Two of these seats face each other on one axis in a backflush valve, shoulders 28 mm apart, and a sliding plug closes one or the other; that makes 10,000 a year. Measured from the shoulder into its nylon socket, each has an 89 mm bore for an 83 x 4 O-ring down to 9 mm, with a lead-in that narrows from 91.4 mm over the first 2.5 mm, then an M88 x 2 thread to 19.5 mm, and the socket grows about 0.45 mm a side as it takes up water. The plug carries a rubber ring 72.2 mm across that comes to rest 5.5 mm inside the shoulder and wants about 0.6 mm of squeeze a side, and its straight side, 70 mm across and 30.3 mm long, must enter one seat before it leaves the other, in gritty water at up to 10 bar and 65 °C.

A bore that swelled with its socket would lose the seal's squeeze, so the seat is stainless 304, turned from hollow bar with bore and thread in one chucking. The bore is 71 mm, which squeezes the rubber by 0.6 mm a side.

Both ends flare by 1.5 mm over 3.5 mm. The 74 mm mouth takes in the 72.2 mm ring without cutting it. The straight bore starts 0.5 mm inside the shoulder, so two seats leave 29 mm between them, less than the plug's 30.3 mm.

The O-ring sits in a groove 83.2 mm across, between two plain lands. Its 4 mm cord fills a 2.9 mm gap, a squeeze of 27.5%; with the socket swollen by 0.45 mm it still has 16%. A 3 mm flange bears on the socket's face, and four notches in it take a pin spanner.

The part in FreeCAD (millimetres):

```python
"""Seat. The O-ring lies between two plain lands; the thread has a relief of its own."""

import math

import FreeCAD as App
import Part
from FreeCAD import Vector

PLAY = 0.1
LEAD_IN_L = 2.5
SEAT_THREAD = 88
SEAT_R = 35.5
SEAT_FLANGE_R = 47
SEAT_FLANGE = 3
SEAT_L = 18
SEAT_LAND = 8.5
SEAT_RELIEF = 2
SOCKET_R = 44.5
NOTCHES, NOTCH_D, NOTCH_R = 4, 8, 49
SEAT_GROOVE = (SOCKET_R - 2.9, 5.2, LEAD_IN_L)
SEAT_BORE = [(SEAT_R + 1.5, -SEAT_L), (SEAT_R, 3.5 - SEAT_L), (SEAT_R, SEAT_FLANGE - 3.5), (SEAT_R + 1.5, SEAT_FLANGE)]


def revolved(*corners):
    """The solid about Z with corners (radius, z)."""
    points = [Vector(r, 0, z) for r, z in corners]
    profile = Part.Face(Part.makePolygon(points + points[:1]))
    return profile.revolve(Vector(0, 0, 0), Vector(0, 0, 1), 360)


(root, width, start), land, crest, thread = SEAT_GROOVE, SOCKET_R - PLAY, SEAT_THREAD / 2, -SEAT_LAND - SEAT_RELIEF
seat = revolved(*SEAT_BORE, (SEAT_FLANGE_R - 0.5, SEAT_FLANGE), (SEAT_FLANGE_R, SEAT_FLANGE - 0.5), (SEAT_FLANGE_R, 0), (land, 0),
                (land, -start), (root, -start), (root, -start - width), (land, -start - width),
                (land, 0.4 - SEAT_LAND), (crest, -SEAT_LAND), (crest - 1.3, -SEAT_LAND), (crest - 1.3, thread), (crest, thread),
                (crest, 1.3 - SEAT_L), (crest - 1.3, -SEAT_L))

# for the seat spanner
notches = []
for i in range(NOTCHES):
    angle = math.radians((180 + 360 * i) / NOTCHES)
    base = Vector(NOTCH_R * math.cos(angle), NOTCH_R * math.sin(angle), -SEAT_L)
    notches.append(Part.makeCylinder(NOTCH_D / 2, SEAT_L + SEAT_FLANGE, base))

result = seat.cut(notches).removeSplitter()
Part.show(result)
```
